- Closes the end of a lifting arm's pivot and clamps the arm's hub along the shaft.
- Datum: the hub's outer face. Its bore is 40.05 mm, with a keyway 12 mm wide whose roof is 23.3 mm from the axis.
- The shaft ends 14.5 mm inside the bore and has an M8 thread, 16 mm deep, in its end.
- A screwed cover leaves 8 mm above the hub's face, and the button-head M8 screw needs 4.4 of it.
- The hub's own screw heads leave a free circle of 81 mm.
- Load: the screw's preload, and up to 1,100 N along the shaft when the stirrer jams.
- 240 a year.

The plug must press on the hub and never on the shaft, or the clamp would go slack. Its spigot is therefore 14 mm long in a recess of 14.5 mm, and the flange meets the hub first.

The flange is 3 mm thick. With the screw's head that makes 7.4 of the 8 mm under the cover. Its diameter of 48 mm reaches past the keyway's roof, so the key can't walk out. On the hub's rim it has about 450 mm² to bear on, and 1,100 N is nothing there.

The spigot, 39.9 mm, centres the plug in the bore. A plain 9 mm hole passes the M8 screw.

It is turned from 304 bar and drilled in the same chucking, then parted off and faced.

The model, in build123d:

```python
"""Pivot plug."""

from math import radians, sin, tan
from build123d import *

EDGE, LEAD = -0.5, -1  # chamfers: a broken edge, a lead-in
CLEAR = {3: 3.2, 4: 4.5, 5: 5.5, 6: 6.6, 8: 9, 10: 11, 12: 13, 16: 17.5}
ARM_HALF = 95
PIVOT_D = 40
HUB_T = 6


def route(points, sizes, close=False):
    """A wire through corners; a size above zero rounds its corner, one below chamfers it."""
    points, runs = [Vector(p) for p in points], []
    for k, (p, size) in enumerate(zip(points, sizes)):
        if not size:
            runs.append([p])
            continue
        a, b = (points[k - 1] - p).normalized(), (points[(k + 1) % len(points)] - p).normalized()
        half = radians(a.get_angle(b)) / 2
        runs.append([p - a * size, p - b * size] if size < 0 else
                    [p + a * size / tan(half), p + (a + b).normalized() * size * (1 / sin(half) - 1), p + b * size / tan(half)])
    edges = []
    for run, following in zip(runs, runs[1:] + [runs[0] if close else runs[-1][-1:]]):
        if len(run) > 1:
            edges.append(Edge.make_line(*run) if len(run) == 2 else Edge.make_three_point_arc(*run))
        if (following[0] - run[-1]).length > 1e-6:
            edges.append(Edge.make_line(run[-1], following[0]))
    return Wire(edges)


def outline(corners):
    """A sketch through corners (x, y) or (x, y, size)."""
    face = Face(route([c[:2] for c in corners], [c[2] if len(c) > 2 else 0 for c in corners], close=True))
    return face if face.normal_at().Z > 0 else -face


def section(profile):
    """The half section of a turned piece, from corners (diameter, z) or (diameter, z, size)."""
    return Plane.XZ * outline([(c[0] / 2, *c[1:]) for c in profile])


HUB_OUT = ARM_HALF + HUB_T
PIVOT_HALF = 86.5
DRAWN_TO = PIVOT_HALF + 0.5 - HUB_OUT  # the plug stops short of the shaft, so that its flange bears on the hub
PIVOT_PLUG = [(CLEAR[8], DRAWN_TO), (PIVOT_D - 0.1, DRAWN_TO, LEAD), (PIVOT_D - 0.1, 0), (48, 0), (48, 3, EDGE), (CLEAR[8], 3)]

with BuildPart() as plug:
    revolve(section(PIVOT_PLUG), Axis.Z)

result = plug.part
```
